Job: seal three motor leads where they drop through the roof of a drone's controller housing.

The roof is 1.8 mm thick there and has a slot with round ends, 6.6 mm wide and 14.6 mm long. The leads are 2.3 mm in diameter and stand in a row along the slot, one at its centre and one 4 mm to each side. Above the roof you have 1.3 mm before the motor's underside. Toward the rotor axis, a raised seat begins 4.3 mm from the slot's centreline. Below the roof there is room for a few millimetres.

It is fitted from above before the motor goes on, and the leads are then threaded through. The motor is open to rain and spray, so water will stand on this joint; the room below must be IP67. Plan for 20,000 a year.

Water can stand on top of this joint, so the seal has to press on the slot and on every lead. A single silicone moulding does both, and it is soft enough to push through a thin roof by hand.

Its body is 7.3 by 15.3 mm in a 6.6 by 14.6 mm slot. The 0.35 mm of squeeze all round also tightens the three 2.3 mm ways on their leads. The 1.8 mm roof gives little length to grip, so a bead 8.1 mm wide snaps out below it and holds the plug down. The bead tapers toward its end to lead it in.

The head is 8.6 mm wide, which just reaches the raised seat, and 1.2 mm thick, which leaves 0.1 mm under the motor.

CAD program (build123d, mm):

```python
"""Phase grommet."""

from build123d import *

DECK_T = 1.8
PHASE_SLOT_W = 6.6
PHASE_PITCH = 4
PHASE_D = 2.3
GROMMET_LIP, GROMMET_HEAD, GROMMET_BEAD, GROMMET_SQUEEZE = 1, 1.2, 0.4, 0.35
GROMMET_NOSE_D = 13
GROMMET_NOSE = 5
LOW = (Align.CENTER, Align.CENTER, Align.MIN)


def level(z):
    return Plane.XY.offset(z)


d = PHASE_SLOT_W
length = 2 * PHASE_PITCH
wall = DECK_T
ways = [(0, k * PHASE_PITCH, PHASE_D) for k in (-1, 0, 1)]
nose = False

shape = lambda grow: SlotCenterToCenter(length, d + 2 * grow, rotation=90) if length else Circle(d / 2 + grow)
with BuildPart() as plug:
    for grow, z, height, taper in ((GROMMET_LIP, 0, GROMMET_HEAD, 0), (GROMMET_SQUEEZE, 0, -wall, 0), (GROMMET_BEAD + GROMMET_SQUEEZE, -wall, -GROMMET_HEAD, 30)):
        with BuildSketch(level(z)):
            shape(grow)
        extrude(amount=height, taper=taper)
    if nose:
        Cylinder(GROMMET_NOSE_D / 2, GROMMET_HEAD + GROMMET_NOSE, align=LOW)
    for x, y, lead in ways:
        with Locations((x, y)):
            Hole(lead / 2)

result = plug.part
```
